We need the casing that holds the stator of a drum motor and joins its two end flanges into one fixed beam. Measure from the rear face; the front face is at 188 mm.

- Stator stack: 88.09 mm across, from 32 to 152 mm, with 24 slots, one of them at 0°.
- Winding heads: 80 mm across, 25 mm beyond the stack at each end. Keep metal 3 mm away.
- Flange spigots, 4 mm long: 85.97 mm at the rear, 87.97 mm in front.
- Flange screws: five M4 at each end on a 96 mm circle, at ±30°, ±90° and 180°, reaching 10 to 11 mm in.
- A shell of 107 mm bore turns around it.

Belt tension bends it with 2,275 N × 41.5 mm = 94 N m. The stator's torque is 2.1 N m, about 4.8 in a jam. The winding may reach an estimated 120 °C, in oil. The rest of the motor weighs 14.8 kg of the 18 allowed. Make 3,000 a year.

Screws set the wall here, not bending: 94,000 N mm on a section modulus of 53,800 mm³ is under 2 MPa. At 104 mm outside and 88 mm inside, the 8 mm wall leaves 2 mm on each side of an M4 thread, and 1.5 mm to the turning shell.

The tube is 6061-T6, bored on a lathe. In steel its 460 cm³ would weigh 3.6 kg and take the motor to 18.4 kg.

The casing is shrunk hot onto the stack, 0.09 mm tight. The rear 32 mm are bored to 86 mm, which makes a ledge where the stack lands. The ledge is only 1 mm high, because 86 mm leaves exactly 3 mm round the winding head.

Aluminium outgrows the steel stack, and the grip is gone after 0.09/(88 × 11e-6) = 93 K of common heating. A 4 mm cross hole at mid-stack therefore takes a pin, which holds 4.8 N m/44 mm = 110 N. Both bores are cut in one holding, so the flanges line up.

CAD program (OpenSCAD, mm):

```openscad
// Casing.

$fn = 96;

CORE_D = 104;
CASING_L = 188;
SCREW_CIRCLE = 96;
SCREW_D = 4;
SCREW_PITCH = 0.7;
SCREW_TAP = 12.5;
SCREW_DRILL = 15;
STATOR_D = 88;
STACK = 120;
STACK_INSET = 36;
REAR_BORE = 86;
SLOTS = 24;
PIN_D = 4;
PIN_L = 8;
CASING_FRONT = 55;
CASING_REAR = CASING_FRONT - CASING_L;
STACK_AT = CASING_FRONT - STACK_INSET - STACK;
EDGE = 0.5;  // chamfer
eps = 0.01;

SCREWS = [-90, -30, 30, 90, 180];  // the same at both ends; the flanges fit one way only

PIN_SUNK = PIN_L - 2;
LEDGE = STACK_AT - CASING_REAR;  // the stack lands on it

// A blind thread along +z, with its core hole and the drill's point.
module tapped(d, pitch, tap, drill) {
    core = d - pitch;
    rotate_extrude()
        polygon([
            [0, -eps],
            [d / 2, -eps],
            [d / 2, tap],
            [core / 2, tap],
            [core / 2, drill],
            [0, drill + core / 2 * tan(20)]
        ]);
}

module screw_holes() {
    for (a = SCREWS)
        rotate([0, 0, a])
            translate([SCREW_CIRCLE / 2, 0, 0])
                tapped(SCREW_D, SCREW_PITCH, SCREW_TAP, SCREW_DRILL);
}

// Over a tooth; holds the stack when the casing is hot.
module stator_pin() {
    rotate([0, 0, 2.5 * 360 / SLOTS])
        translate([STATOR_D / 2 + PIN_SUNK, 0, STACK / 2])
            rotate([0, -90, 0])
                cylinder(d = PIN_D, h = 2 * PIN_L, center = true);
}

module casing_body() {
    rotate_extrude($fn = 288)
        polygon([
            [STATOR_D / 2 + EDGE, CASING_L],
            [STATOR_D / 2, CASING_L - EDGE],
            [STATOR_D / 2, LEDGE],
            [REAR_BORE / 2, LEDGE],
            [REAR_BORE / 2, EDGE],
            [REAR_BORE / 2 + EDGE, 0],
            [CORE_D / 2 - EDGE, 0],
            [CORE_D / 2, EDGE],
            [CORE_D / 2, CASING_L - EDGE],
            [CORE_D / 2 - EDGE, CASING_L]
        ]);
}

module casing() {
    difference() {
        casing_body();
        screw_holes();
        translate([0, 0, CASING_L])
            rotate([180, 0, 0])
                screw_holes();
        translate([0, 0, LEDGE])
            stator_pin();
    }
}

casing();
```
